One person lifts an 18 kg bench pump with one hand by this part, so it sees 177 N upwards, in rooms of 5 to 40 °C and sometimes with oily fingers. It stands on a flat iron deck 116 mm wide, held by two M6 screws 99 mm apart across that width, whose 10 mm heads bear on steel bushes 8 mm in outside diameter and 4 mm long. From the line of the screws there is 10 mm of free deck towards the pump and 20 mm towards the motor, with 56 mm of height; four fingers need an opening about 75 mm wide and 30 mm high, and 3,000 are made a year.

The hand's 177 N has to pass through a bar between two legs. I mould it in glass-filled nylon, 116 mm long, 17 mm wide and 45 mm high, with an opening 34 mm high and about 80 mm wide below the bar.

The bar is 11 mm deep and hollow from below, with 2.75 mm sides and a 3 mm roof. A solid bar would cool slowly and sink. Taken as free-ended over 82 mm, it sees 177 × 82 / 4 = 3,630 N mm; over a section modulus of about 130 mm³ that is 28 MPa, well within the material.

Each leg has a well from the top, 10.5 mm wide at its floor, for the screw's head. The floor is 4 mm thick, the same as the bush, so steel carries the preload and the nylon can't creep and loosen the screw. The bar's upper edges are bevelled for the palm, and the upright faces have draft, except in the short holes for the bushes.

The model, in CadQuery:

```python
"""Handle."""

import cadquery as cq

HANDLE_H = 45
HANDLE_LEG = 17
HANDLE_BAR = 11
HANDLE_SPAN = 99
HANDLE_FLOOR = 4
HANDLE_WALL = 3
HANDLE_BUSH = (6.4, 8, HANDLE_FLOOR)  # takes the screw's preload off the nylon


def rounded_rect(width, height, radius):
    return cq.Sketch().rect(width, height).vertices().fillet(radius)


def handle_room():
    """Under the grip: the opening for the hand, and the channel in the bar."""
    opening = (
        cq.Workplane("XY")
        .rect(2 * HANDLE_LEG, HANDLE_SPAN - HANDLE_LEG + 1.5)
        .extrude(HANDLE_H - HANDLE_BAR, taper=3)
        .faces(">Z")
        .edges("|X")
        .fillet(2)
    )
    channel = (
        cq.Workplane("XY")
        .placeSketch(rounded_rect(HANDLE_LEG - 5.5, HANDLE_SPAN - HANDLE_LEG, 2.5))
        .extrude(HANDLE_H - HANDLE_WALL, taper=0.6)
        .faces(">Z")
        .edges()
        .fillet(HANDLE_WALL / 2)
    )
    return opening.union(channel)


handle = (
    cq.Workplane("XY")
    .placeSketch(rounded_rect(HANDLE_LEG, HANDLE_SPAN + HANDLE_LEG, 3))
    .extrude(HANDLE_H, taper=0.6)
    .faces(">Z")
    .edges()
    .fillet(1.5)
    .cut(handle_room())
)

for side in (-1, 1):  # the grip's upper edges are eased between the legs
    plane = cq.Plane(
        origin=(side * HANDLE_LEG / 2, 0, HANDLE_H), xDir=(0, 1, 0), normal=(side, 0, -1)
    )
    handle = handle.cut(
        cq.Workplane(plane).slot2D(HANDLE_SPAN - HANDLE_LEG, 4.4).extrude(5, both=True)
    )

for y in (-HANDLE_SPAN / 2, HANDLE_SPAN / 2):
    hole = cq.Workplane("XY", origin=(0, y, 0)).circle(HANDLE_BUSH[1] / 2 + 0.1).extrude(HANDLE_H)
    well = cq.Solid.makeCone(5.25, 5.7, HANDLE_H - HANDLE_FLOOR, pnt=cq.Vector(0, y, HANDLE_FLOOR))
    handle = handle.cut(hole).cut(cq.Workplane(obj=well))

result = handle
```
